Between a display's glass and the case in front of it there is a gap of 1.4 mm. Dust must not creep through it on to the visible area, and engine vibration must not knock the glass against the case.

Both faces are flat and parallel. With the centre of the viewing opening as datum, the opening in the case is 79 x 43.5 mm with R1 corners, and the front glass is 88 x 51 mm, also centred. Nothing may show in the opening, even when the part is put on by hand a little off centre. It goes on to the case first; the glass arrives later, pressed straight on. The gap may vary by a few tenths. The glass is thin, so the push on it should be gentle. 5,000 are needed each year.

A soft foam frame closes the gap and cushions the glass at once. Self-adhesive foam sheet, die-cut, needs only a cheap steel-rule tool and sticks to the case until the glass arrives.

The foam is 2 mm thick and is squeezed to 1.4 mm, which is 30%. If the gap grows by 0.3 mm it is still squeezed by 15%, so dust stays out.

The inner edge stands 0.6 mm back from the opening all round, at 80.2 x 44.7 mm, and a frame laid slightly off does not show. The web is 3.1 mm wide, enough to cut and handle without tearing. That puts the outer edge at 86.4 x 50.9 mm, which still lies on the glass. The frame is closed, with no joint for dust to pass.

The model, in CadQuery:

```python
"""Display cushion."""

import cadquery as cq

SEAT_PLAY = 0.6
VIEW_W, VIEW_H, VIEW_R = 79, 43.5, 1
CUSHION_T = 2
CUSHION_WEB = 3.1


def view_block(grow=0):
    return (
        cq.Workplane("XY")
        .rect(VIEW_W + 2 * grow, VIEW_H + 2 * grow)
        .extrude(CUSHION_T)
        .edges("|Z")
        .fillet(VIEW_R + grow)
    )


cushion = view_block(SEAT_PLAY + CUSHION_WEB).cut(view_block(SEAT_PLAY))

result = cushion
```
